A servo turns a drone's nose wheel through ±30°, and this lever on top of the steering shaft receives its pushrod. From the steering axis, the servo's axis lies 65 mm to the left and 92 mm ahead. The servo's own lever is 45 mm long, the pushrod measures 112.5 mm between eyes, and the wheel must turn exactly as far as the servo. The rod end is held by an M5 screw from above.

The shaft ends in a 30 mm face with two M6 threads, 8 mm ahead of and behind the axis. That face stands 0.3 mm above a fixed plate with a 34 mm bush in it, and the lever must also stop the shaft dropping through when the wheel hangs in flight. Torque is 10 N m, 20 at peak. Build rate: 24 a year.

Equal angles call for a parallelogram. The pushrod is already as long as the distance between the axes, so the lever needs the servo's 45 mm too. At centre I point it square to the line between the axes, to the right and forward, which gives the rod its best leverage and equal travel both ways.

It is a flat piece of 6 mm 6061-T6, cut by laser. At peak torque the rod pushes with 20 / 0.045 = 444 N. The 14 mm wide arm is most stressed where it leaves the hub, 26 mm from the eye: about 60 MPa.

The hub is 40 mm across, so it overlaps the 34 mm bush all round and hangs the shaft on the fixed plate. Two 6.6 mm holes take the M6 screws. The eye is tapped M5, so the rod end's screw needs no nut in the narrow gap below.

The part in CadQuery (millimetres):

```python
"""Steering arm."""

import math
import cadquery as cq

CLEAR = {3: 3.4, 4: 4.5, 5: 5.5, 6: 6.6, 8: 9, 10: 11}  # ISO 273 medium
PLATE = 10  # brackets, seats and cheeks, and the length of their bushes
WEB_Y = -42
TRAY_T = 1.5
TRAY_Z = -24.5
TRAY_SLOPE = 6.3
SERVO_T = 30
SERVO_Y = -68
HORN = 45
CAP_SCREW = 8
JOURNAL = 30
SEAT = (80, 92)
STEERING_ARM_T = 6

TRAY = cq.Location((0, WEB_Y, TRAY_Z), (1, 0, 0), TRAY_SLOPE)  # TRAY and SERVO: a wing flap's servo, measured from the flap's hinge; the steering has a pushrod of the same length
SERVO = TRAY * cq.Location((0, SERVO_Y, TRAY_T + SERVO_T / 2))
LINK_LONG = cq.Vector(SERVO.toTuple()[0]).Length
SERVO_AT = cq.Vector(SEAT[0] / 2 + PLATE + SERVO_T / 2, -math.sqrt(LINK_LONG ** 2 - (SEAT[0] / 2 + PLATE + SERVO_T / 2) ** 2))
CAP_SCREWS = [(0, CAP_SCREW), (0, -CAP_SCREW)]

# the arm stands square to the line from the journal to the servo
eye = cq.Vector(SERVO_AT.y, -SERVO_AT.x) * (HORN / LINK_LONG)

arm = (
    cq.Workplane("XY")
    .center(eye.x / 2, eye.y / 2)
    .slot2D(HORN + 14, 14, math.degrees(math.atan2(eye.y, eye.x)))
    .extrude(STEERING_ARM_T)
)
holes = (
    cq.Workplane("XY")
    .pushPoints(CAP_SCREWS)
    .circle(CLEAR[6] / 2)
    .extrude(STEERING_ARM_T)
    .union(cq.Workplane("XY").center(eye.x, eye.y).circle(5 / 2).extrude(STEERING_ARM_T))
)

result = (
    cq.Workplane("XY")
    .circle(JOURNAL / 2 + 5)
    .extrude(STEERING_ARM_T)
    .union(arm)
    .cut(holes)
)
```
